- End wall of a small welded skate frame that carries 88 kN on rollers.
- Heights are from the floor, lengths from the frame's middle; the wall's inner face is at 171.
- It spans the two side plates, whose inner faces are 348 mm apart. Their lower edge has its corner at length 171, height 78, and slopes inward below that.
- Top plate's underside: 171 high.
- Two inner ribs, 12 mm thick, stand 60 mm to each side of the centre line. Their tabs reach from 171 to 181, between heights 110 and 155, and the wall must locate them.
- Rollers of 140 mm diameter turn behind it, axes at 97, 70 up.
- When the load swings round, each rib pushes sideways with up to 10 kN.
- 1,200 a year; two to a frame.

This wall squares up the frame and keeps the ribs from leaning when the rollers scrub. A plain S355 rectangle does it, 348 x 93 mm, cut by laser and welded in.

It is 10 mm thick, so the ribs' tabs end flush outside and can be welded there. The worst push, 10 kN on a tab side of 45 x 10 mm, is 22 MPa, so strength does not call for more.

Two slots of 12.6 x 45.6 mm take the tabs. The 0.6 mm of play lets laser-cut plates go together without filing, and still sets the ribs' places for welding.

The lower edge stops at 78 mm, where the side plates turn inward; any deeper, it would hang outside them with nothing to weld to. The rollers pass 4.5 mm behind the wall. Slots and outline are symmetrical about the centre line, so one part fits both ends.

CAD program (CadQuery, mm):

```python
"""Follower bulkhead, the frame's end wall.

x runs across the frame from its centre line, y is the height from the floor, and z points outward from the wall's inner face.
"""

import cadquery as cq

LOAD_FACE = 195  # height of the load's underside, on the studded pad that lies on the top plate
TAB_PLAY = 0.6
PLATE = 12
PAD_BASE = 7
STUD_H = 5
DISC_TOP = LOAD_FACE - PAD_BASE - STUD_H
CHEEK_X = 174  # inner face
CHEEK_KNEE = (171, 78)
BULKHEAD_T = 10
BULKHEAD_TAB = (110, 155)
CELL_PITCH = 120
FRAME_TOP = DISC_TOP - PLATE
BOTH = (-1, 1)


def span(low, high):
    """Middle and length."""
    return (low + high) / 2, high - low


middle, height = span(CHEEK_KNEE[1], FRAME_TOP)
slot_middle, slot = span(*BULKHEAD_TAB)
wall = (
    cq.Workplane("XY")
    .pushPoints([(0, middle)])
    .rect(2 * CHEEK_X, height)
    .pushPoints([(s * CELL_PITCH / 2, slot_middle) for s in BOTH])
    .rect(PLATE + TAB_PLAY, slot + TAB_PLAY)
    .extrude(BULKHEAD_T)
)

result = wall
```
